At the nose of a quadcopter the camera hangs between two side pieces, and this is the right-hand one. It is carried by a 6 mm post between two plates 25 mm apart. Measured from the post's axis and the lower plate, the camera's tilt axis lies 10 mm ahead and 14.5 mm up, and its side face 12 mm inboard. The camera is a 19 mm square block reaching 6 mm behind that axis, its lens 16 mm ahead; an M2 x 8 screw with a spring washer, 0.5 mm thick when squeezed, enters a thread 5 mm deep and clamps it with 20 N. The camera must tilt by hand from level to at least 35 degrees up and stop firmly at both ends. The nose gets knocked in landings; 1,000 are needed a year.

A stiff plastic suits a piece that clamps and stops the camera, so it is moulded in PA6-GF30. A sleeve, 10.5 mm across and 24.8 mm long, slides over the post and is nipped between the plates, so that it needs no screw of its own. At the post's own 25 mm that wouldn't be sure: a moulded length varies by about 0.1 mm either way, so a short sleeve would sit loose and a long one would keep the upper plate off the post. This one always ends short of the plate, and its upper end has three pips, 1 mm across at the foot and 0.4 mm high, of which the upper plate crushes 0.1 to 0.3 mm. They narrow upward, so that they crush easily and leave the mould with the bore's upper core. Its bore is cored from both ends with 0.5 degrees of draft, from 6.35 mm at the mouths to 6.13 mm midway. A second cored hole keeps the foot's walls near 2 mm.

The cheek is 3.5 mm thick, which leaves the M2 screw 4 mm of thread. It reaches 28 mm ahead of the post, which is 18 mm ahead of the tilt axis. The 16 mm that the lens reaches while the camera is level wouldn't do: tilted up, the lens, 14 mm across, swings its lower rim out to as much as 17.5 mm ahead of the axis, 1.5 mm past such a cheek, and would take the knocks first. Now the cheek's front edge stands at least 0.5 mm further forward than the lens at any tilt, so that a wall meets it first. With the camera level it stands 2 mm further forward, where a very wide lens may just see it. Above that edge the cheek slopes back: tilted beyond about 28 degrees, the lens's lower rim stands out past the slope beside it, by 2 mm at 40 degrees, and a twig at that height can still strike the lens first.

Behind the camera a 1.5 mm step has an upright face and a sloping one. The camera's back meets the first when level and the second at 40 degrees.

The part in CadQuery (millimetres):

```python
"""Right cheek, slid over its post, whose axis stands at x = -114, y = 21.5. The nose points to -x, inboard is -y, and z = 0 on the lower plate."""

import math
import cadquery as cq

M2_CLEAR = 2.2
M3_CLEAR = 3.2
POST_D = 6
POST_H = 25
FRONT_POST = (-114, 21.5)
DRAFT = 1
CAMERA_W = 19
CAMERA_BACK = 6
CAMERA_X = -124
CAMERA_Z = 14.5
TILT_MAX = 40
CHEEK_T, CHEEK_FILLET, SLEEVE_D = 3.5, 1.5, 10.5
SLEEVE_H = POST_H - 0.2  # the sleeve slides over its post and ends short of the upper plate, however its moulded length varies
PIPS, PIP_D, PIP_TIP_D, PIP_H = 3, 1, 0.4, 0.4  # on its upper end, drawn uncrushed; the upper plate crushes 0.1 to 0.3 of their height and so nips the sleeve
SLEEVE_BORE, BORE_DRAFT = POST_D + 0.35, 0.5  # at its mouths; the draft leaves 0.13 of play in the middle
SLEEVE_CORE = (6.5, 5, 7.5)  # a cored hole keeps the sleeve's foot thin: length, width, distance from the post
CHEEK_OUTLINE = [(-114, 0), (-129, 0), (-142, 10), (-142, 15), (-135, 24.6), (-114, 24.6)]  # its front outreaches the tilted lens; its top stays 0.2 below the sleeve's
CHEEK_HOLE = (-134.5, 10.5)
STOP_L, STOP_T = 6, 1.5  # ends the camera's tilt both ways


def lean(height, angle=DRAFT):
    return height * math.tan(math.radians(angle))


def cheek_cores():
    """The sleeve's bore and the hole beside it, as cored from below to half its height."""
    length, width, aside = SLEEVE_CORE
    px, py = FRONT_POST
    bore = cq.Workplane("XY", origin=(px, py, 0)).circle(SLEEVE_BORE / 2).extrude(SLEEVE_H / 2, taper=BORE_DRAFT)
    hole = (
        cq.Workplane("XY", origin=(px, py - aside, 0))
        .placeSketch(cq.Sketch().rect(length, width).vertices().fillet(1))
        .extrude(SLEEVE_H / 2, taper=BORE_DRAFT)
    )
    return bore.union(hole)


(x, y), inside, sleeve = FRONT_POST, CAMERA_W / 2, SLEEVE_D / 2
back, foot = CAMERA_X + CAMERA_BACK, sleeve + lean(y - inside)
knee = CAMERA_Z - lean(CAMERA_BACK, TILT_MAX / 2)
inner_face = cq.Plane(origin=(0, inside, 0), xDir=(1, 0, 0), normal=(0, -1, 0))

cheek = cq.Workplane(inner_face).polyline(CHEEK_OUTLINE).close().extrude(-CHEEK_T, taper=DRAFT)
cheek = cheek.union(
    cq.Workplane("XY")
    .moveTo(x - sleeve, y)
    .lineTo(x - foot, inside)
    .lineTo(x + foot, inside)
    .lineTo(x + sleeve, y)
    .threePointArc((x, y + sleeve), (x - sleeve, y))
    .close()
    .extrude(SLEEVE_H)
)
cheek = (
    cheek.edges("|Z")
    .edges(cq.selectors.NearestToPointSelector((x - foot, inside + CHEEK_T, POST_H / 2)))
    .fillet(CHEEK_FILLET)
)
cheek = cheek.union(
    cq.Workplane(inner_face)
    .polyline([(back, 0), (back + STOP_L, 0), (back + STOP_L, knee + STOP_L / math.tan(math.radians(TILT_MAX))), (back, knee)])
    .close()
    .extrude(STOP_T)
)
cheek = cheek.cut(
    cq.Workplane(inner_face)
    .moveTo(CAMERA_X, CAMERA_Z)
    .circle(M2_CLEAR / 2)
    .moveTo(*CHEEK_HOLE)
    .circle(M3_CLEAR / 2)
    .extrude(-CHEEK_T)
)
cores = cheek_cores()
cheek = cheek.cut(cores).cut(cores.mirror("XY", (0, 0, SLEEVE_H / 2)))
pip = cq.Solid.makeCone(PIP_D / 2, PIP_TIP_D / 2, PIP_H)
cheek = cheek.union(
    cq.Workplane("XY", origin=(x, y, SLEEVE_H))
    .polarArray((SLEEVE_D + SLEEVE_BORE) / 4, 90, 360, PIPS)  # clear of the pocket in the upper plate
    .eachpoint(lambda loc: pip.moved(loc), useLocalCoordinates=True)
)

result = cheek
```
